- What it does: stops a robotic mower when a hand lands anywhere on it, at the middle or on either end.
- Datum: centre of the well in the top panel, heights from the well's floor. The well is about 39 × 83 mm with rounded corners; the panel's surface is at +6.
- Two guides lie at ±31 mm along the well's length. Their bores are 7.9 mm wide at the floor, and open to 9.5 along the well's length at their lower end, 15 mm down.
- Two springs, 9 mm inside and 10.4 outside, stand on the floor round the guides' mouths. Fitted length is 14 mm.
- Two thread-forming screws, 3.5 × 10, go in from below, each with a washer 12 mm across and 1 thick.
- Two sensors under the floor, at ±17 mm, each read a 6 × 3 magnet. Released, the magnets' lower faces are at +4.5.
- Travel 4 mm; the sensors trip at 1.9.
- Force under 15 N. Sun, rain, hose.
- Yearly need: 20,000.

The button has to answer a press on its end as well as in its middle, so it must rock without jamming. It is a hollow ASA cap of 38 × 82 mm, moulded in its signal colour, which ASA keeps in the sun. Its top stands 17 mm above the well's floor, 11 above the panel, with a 4 mm rounded edge for the hand.

Two posts, 7 mm across at their tips, run down the guides. There is about 0.5 mm of play at the top and 2.5 at the lower end, so one end can sink before the other. Each post has a pilot hole for a screw, whose washer under the guide holds the button in.

The springs sit round the posts and press on the cap's ceiling. The rim starts 4 mm above the floor and lands on it, so a hard slap doesn't load the screws. Two short bosses hold the magnets in 6.15 mm pockets, where they are glued.

The part in build123d (millimetres):

```python
"""Stop button, drawn where it sits in the mower: the well's centre is at x = 242, y = 0, its floor at z = 217, and its length runs along Y."""

import math
from build123d import *

SHELL = 3
DRAFT = 1
BOSS_M = 7.5
PILOT_M = 2.85
SIDES = (-1, 1)  # right, left


def paired(places):
    """Each place and its twin on the other side."""
    return [(x, side * y) for x, y in places for side in (SIDES if y else (1,))]


def oblong(x0, x1, y0, y1, r=0):
    return [(x0, y0, r), (x1, y0, r), (x1, y1, r), (x0, y1, r)]


STOP_X = 242
STOP_TOP = 234
STOP_FOOT = 221
STOP_PLAN = oblong(STOP_X - 19, STOP_X + 19, -41, 41, 14)
STOP_POSTS = paired([(STOP_X, 31)])
STOP_POST_D = 7
STOP_GUIDE_Z = 202
STOP_MAGNETS = paired([(STOP_X, 17)])  # one for each channel: 1.9 trips it, and a press on its end of the button sinks it 2.7
MAGNET_D, MAGNET_T = 6, 3


def lean(height, angle=DRAFT):
    return abs(height) * math.tan(math.radians(angle))


def outline(corners, inset=0):
    """A closed wire through corners (x, y) or (x, y, radius), set in by inset."""
    if sum(a[0] * b[1] - b[0] * a[1] for a, b in zip(corners, corners[1:] + corners[:1])) < 0:
        corners = corners[::-1]
    points, bends = [Vector(*c[:2]) for c in corners], []
    for k, p in enumerate(points):
        a, b = (p - points[k - 1]).normalized(), (points[(k + 1) % len(points)] - p).normalized()
        turn = math.atan2(a.cross(b).Z, a.dot(b))
        inward = Vector(-a.Y - b.Y, a.X + b.X).normalized()
        p += inward * inset / math.cos(turn / 2)
        if len(corners[k]) > 2 and corners[k][2]:
            r = max(corners[k][2] - math.copysign(1, turn) * inset, 0.5)
            run = r * abs(math.tan(turn / 2))
            bends.append((p - a * run, p + inward * math.copysign(r / math.cos(turn / 2) - r, turn), p + b * run))
        else:
            bends.append((p,))
    edges = []
    for bend, following in zip(bends, bends[1:] + bends[:1]):
        edges += [Edge.make_three_point_arc(*bend)] if len(bend) > 1 else []
        edges.append(Edge.make_line(bend[-1], following[0]))
    return Wire(edges)


def stepped(corners, levels, plane=Plane.XY):
    """A ruled loft of one outline through levels (inset, height)."""
    return Solid.make_loft([plane.offset(z) * outline(corners, inset) for inset, z in levels], ruled=True)


def drafted(corners, z0, z1, inset=0, angle=DRAFT, plane=Plane.XY):
    """An extrusion that narrows from z0 toward z1."""
    return stepped(corners, [(inset, z0), (inset + lean(z1 - z0, angle), z1)], plane)


def rod(at, z0, z1, d, plane=Plane.XY):
    return plane.location * Pos(*at, min(z0, z1)) * Solid.make_cylinder(d / 2, abs(z1 - z0))


def post(at, z0, z1, d, angle=0.7, plane=Plane.XY):
    """A round boss from its root z0 to its tip z1, where it is d across."""
    radii = (d / 2 + lean(z1 - z0, angle), d / 2)
    return plane.location * Pos(*at, min(z0, z1)) * Solid.make_cone(*(radii if z1 > z0 else radii[::-1]), abs(z1 - z0))


def cored(at, mouth, end, d, plane=Plane.XY):
    """A moulded hole that is d across at its mouth and narrows toward its end."""
    return post(at, mouth, end, d - 2 * lean(end - mouth, 0.6), 0.6, plane)


def boss(at, z0, z1, d=BOSS_M, pilot=PILOT_M):
    """A screw boss from its root z0 to its tip z1."""
    return post(at, z0, z1, d) - cored(at, z1, z0, pilot)


def holes(places, z0, z1, d):
    return [rod(at, z0, z1, d) for at in places]


ceiling = STOP_TOP - SHELL
with BuildPart() as button:
    add(drafted(STOP_PLAN, STOP_FOOT, STOP_TOP, 0, 2))
    fillet(button.edges().group_by(Axis.Z)[-1], 4)
    add(stepped(STOP_PLAN, [(2.2, STOP_FOOT), (2.6, ceiling - 1.5), (4, ceiling)]), mode=Mode.SUBTRACT)
    add([boss(at, ceiling, STOP_GUIDE_Z, STOP_POST_D) for at in STOP_POSTS] + [boss(at, ceiling, STOP_FOOT + 0.5, 9, 4.5) for at in STOP_MAGNETS])
    add(holes(STOP_MAGNETS, STOP_FOOT, STOP_FOOT + 0.5 + MAGNET_T, MAGNET_D + 0.15), mode=Mode.SUBTRACT)

result = button.part
```
